- Carries a propeller hub in a tilting head and takes its torque from a cardan cross.
- Datum: the head's tilt axis, z = 0; the propeller is at +z.
- The cross block is 4.4 mm wide and 3.6 mm long, centred at z = 2.8 mm. It rocks 24.3° on two hardened 2 mm pins along x, which this part holds.
- Two link plates, 3.6 mm wide with round ends, lie beside the block from y = ±2.25 to ±3.25 mm and rock about x with it. At full tilt their ends reach 2.98 mm from the block's centre toward the propeller, and the fork must clear them.
- The driving fork's ears, up to 7 mm across, end at z = −1.0 mm, or −1.46 mm at the full 45° tilt.
- Two ball bearings, 3 x 8 x 3 mm, lie face to face from z = 6.9 to 12.9 mm. Below them the head has a 10 mm recess.
- The hub stops at z = 14.6 mm. Its 2.5 mm bore ends at z = 22.6 mm, and a 1 mm cross pin passes through it at z = 20.2 mm.
- 0.015 N m at 41,000 rpm; landing pushes it inward with 6.7 N.
- 400 a year.

Everything from the cross to the propeller must run on one axis, so shank, bearing seat and groove are turned in one chucking. The end is then milled into a fork. Stainless 303 cuts well and needs no plating on a 2.98 mm bearing seat.

The fork has a 4.5 mm slot and 0.8 mm chamfers on its ear tips, so it passes the driving fork at full tilt. A shoulder 4.2 mm in diameter and 0.2 mm high touches only the bearing's inner ring. On the far side, a 2.8 mm groove takes a standard 3 mm circlip, which carries the landing load.

At z = 14.6 mm the shank steps down to 2.48 mm, and the hub seats on this step. The stem's torsion stress is 16 × 15 N mm / (π × 2.48³) = 5 MPa before the pin hole, so there is ample room for the 1 mm cross pin.

The part in CadQuery (millimetres):

```python
"""Spindle."""

import cadquery as cq

SHAFT_D = 7
BEARING_BORE = 3
BEARING_W = 3
CLIP_GROOVE = 2.8
CLIP_SLOT = 0.5
CROSS_Z = 2.8
FORK_SLOT, FORK_DEPTH, FORK_BASE, EAR_R, EAR_ROOT = 4.5, 3.1, 0.8, 1.8, 1.5
EAR_CHAMFER = 0.8  # the tips of the two forks pass each other at full tilt
PIN_D = 2
PIN_PRESS = 0.02
HUB_PIN_D = 1
SHOULDER_D, SHOULDER_H = 4.2, 0.2
SPINDLE_END, SPINDLE_PLAY, HUB_BORE = 21.7, 0.02, 2.5
HUB_NOSE_Z = 14.6
HUB_PIN_Z = 20.2
FORK_FLOOR = CROSS_Z + FORK_DEPTH
FORK_TOP = FORK_FLOOR + FORK_BASE
BEARING_Z = FORK_TOP + SHOULDER_H
CLIP_Z = BEARING_Z + 2 * BEARING_W


def fork_waste(plane):
    """What is milled off a shaft's end to leave two round ears. The plane's normal is the pin's axis, its Y points out of the shaft."""

    def is_root(edge):
        p = plane.toLocalCoords(edge.Center())
        return edge.geomType() == "LINE" and p.y < 0.1 - FORK_DEPTH and abs(abs(p.x) - EAR_R) < 0.01

    around_ears = (
        cq.Workplane(plane)
        .moveTo(-SHAFT_D, -FORK_DEPTH)
        .lineTo(-EAR_R, -FORK_DEPTH)
        .lineTo(-EAR_R, 0)
        .threePointArc((0, EAR_R), (EAR_R, 0))
        .lineTo(EAR_R, -FORK_DEPTH)
        .lineTo(SHAFT_D, -FORK_DEPTH)
        .lineTo(SHAFT_D, FORK_DEPTH)
        .lineTo(-SHAFT_D, FORK_DEPTH)
        .close()
        .extrude(SHAFT_D, both=True)
        .edges()
        .filter(is_root)
        .fillet(EAR_ROOT)
    )
    slot = cq.Workplane(plane).rect(2 * SHAFT_D, 2 * FORK_DEPTH).extrude(FORK_SLOT / 2, both=True)
    tips = (
        cq.Workplane(plane)
        .polyline([(SHAFT_D / 2, EAR_R - EAR_CHAMFER), (SHAFT_D / 2, EAR_R + EAR_CHAMFER), (SHAFT_D / 2 - 2 * EAR_CHAMFER, EAR_R + EAR_CHAMFER)])
        .close()
        .revolve(360, (0, 0), (0, 1))
    )
    return around_ears.union(slot).union(tips)


SHANK_R, STEM_R = (BEARING_BORE - SPINDLE_PLAY) / 2, (HUB_BORE - SPINDLE_PLAY) / 2
SPINDLE_PROFILE = [(STEM_R - 0.3, SPINDLE_END), (STEM_R, SPINDLE_END - 0.3), (STEM_R, HUB_NOSE_Z), (SHANK_R, HUB_NOSE_Z), (SHANK_R, BEARING_Z), (SHOULDER_D / 2, BEARING_Z),
                   (SHOULDER_D / 2, FORK_TOP), (SHAFT_D / 2 - 0.3, FORK_TOP), (SHAFT_D / 2, FORK_TOP - 0.3)]

waste = fork_waste(cq.Plane(origin=(0, 0, CROSS_Z), xDir=(0, -1, 0), normal=(1, 0, 0)))
clip_groove = (
    cq.Workplane("XZ")
    .moveTo(CLIP_GROOVE / 2, CLIP_Z)
    .rect(BEARING_BORE, CLIP_SLOT, centered=False)
    .revolve(360, (0, 0), (0, 1))
)
cross_pin = cq.Workplane("YZ").center(0, CROSS_Z).circle((PIN_D - PIN_PRESS) / 2).extrude(SHAFT_D, both=True)
hub_pin = cq.Workplane("YZ").center(0, HUB_PIN_Z).circle(HUB_PIN_D / 2).extrude(SHAFT_D, both=True)

spindle = (
    cq.Workplane("XZ")
    .polyline([(0, SPINDLE_END), *SPINDLE_PROFILE, (SHAFT_D / 2, 0), (0, 0)])
    .close()
    .revolve(360, (0, 0), (0, 1))
    .cut(clip_groove)
    .cut(waste)
    .cut(cross_pin)
    .cut(hub_pin)
)

result = spindle
```
